When the link of a drop-out fuse melts, a small catch must be thrown off its tooth at once. Design the spring that throws it.

The spring sits round the catch's 6 mm pin, between two ears 15 mm apart, in a recess of 7.5 mm radius. With the pin as origin, x along the tube and out of its mouth, and z towards the tube, one end bears on a fixed ledge at x -7.5, z 5. The other pushes the underside of the catch's web near x -2, z 33. The middle 8.5 mm of that web is slotted, so push beside it.

Held shut, the catch may feel no more than 450 Nmm, since the fuse link carries that load. After turning 75°, from z towards x, it must still be pushed with about 140 Nmm. The spring stays loaded for years outdoors, at -30 to +70 °C. One goes in each of 3,000 fuses a year.

The torque may fall by only 310 Nmm over 75°, which calls for a soft torsion spring with many turns. Wire of 1.6 mm, wound 7.5 turns on an 11 mm mean diameter, gives 190,000 × 0.322 / 259 = 236 Nmm per radian. Wound up 110° when the catch is shut, it gives 450 Nmm; at 35° it still gives 144.

The coil is 14.4 mm long, which nearly fills the 15 mm between the ears. It is 12.6 mm outside, so it clears the recess by 1.2 mm all round. Its 9.4 mm bore stays clear of the pin.

Each end runs off as a straight tangent: 9 mm to the ledge and 33 mm to the web. The long leg leaves at one end of the coil, so it meets solid web beside the slot.

Bending stress is 450 / 0.40 = 1,120 MPa, hence hard stainless 301 spring wire. It is coiled to its free shape, 7.2 turns on an 11.5 mm mean diameter with the long leg 110° further round the way the catch opens, then stress relieved. The model and the coil sizes above show it wound up, with the catch shut; coiled to those, it would not push at all.

The model, in CadQuery:

```python
"""Spring of the flipper, which is the catch. Drawn wound up by 110 degrees, as it sits with the catch shut."""

from math import acos, atan2, cos, degrees, hypot, radians, sin, sqrt
import cadquery as cq


def polar(r, angle, start=(0, 0)):
    return (start[0] + r * cos(radians(angle)), start[1] + r * sin(radians(angle)))


def turned(point, angle):
    """A point of a frame that is turned by angle."""
    return polar(point[1], angle + 90, polar(point[0], angle))


def bearing(point):
    return degrees(atan2(point[1], point[0]))


GAP_R = 7.5
LEDGE = (-GAP_R, 5)  # the flipper spring's fixed leg bears here
FLIPPER_T = 1.5
FLIPPER_ANGLE = -35
FLIPPER_H = 28
FLIPPER_TIP = -24
COIL_WIRE = 1.6
COIL_R = 5.5
COIL_PITCH = 1.7
COIL_TURNS = 7
COIL_TIP = turned((FLIPPER_TIP + 3, FLIPPER_H - FLIPPER_T - 0.65), FLIPPER_ANGLE)
COIL_START = bearing(LEDGE) + degrees(acos((COIL_R + COIL_WIRE / 2) / hypot(*LEDGE)))
COIL_END = bearing(COIL_TIP) - degrees(acos(COIL_R / hypot(*COIL_TIP)))
COIL_ANGLE = 360 * COIL_TURNS + (COIL_END - COIL_START) % 360
COIL_LEGS = (9, sqrt(hypot(*COIL_TIP) ** 2 - COIL_R ** 2))


def coil_line():
    length = COIL_PITCH * COIL_ANGLE / 360
    helix = cq.Wire.makeHelix(COIL_PITCH, length, COIL_R, center=cq.Vector(0, 0, -length / 2))
    coil = helix.Edges()[0]
    start, end = coil.startPoint(), coil.endPoint()
    return cq.Wire.assembleEdges([
        cq.Edge.makeLine(start - cq.Vector(0, COIL_LEGS[0], 0), start),
        coil,
        cq.Edge.makeLine(end, end + cq.Vector(*polar(COIL_LEGS[1], COIL_ANGLE + 90), 0)),
    ])


line = coil_line()
spring = (
    cq.Workplane("ZX", origin=(COIL_R, -COIL_LEGS[0], -COIL_PITCH * COIL_ANGLE / 720))
    .circle(COIL_WIRE / 2)
    .sweep(line, transition="transformed")
    .rotate((0, 0, 0), (0, 0, 1), COIL_START)
    .rotate((0, 0, 0), (1, 0, 0), 90)
)

result = spring
```
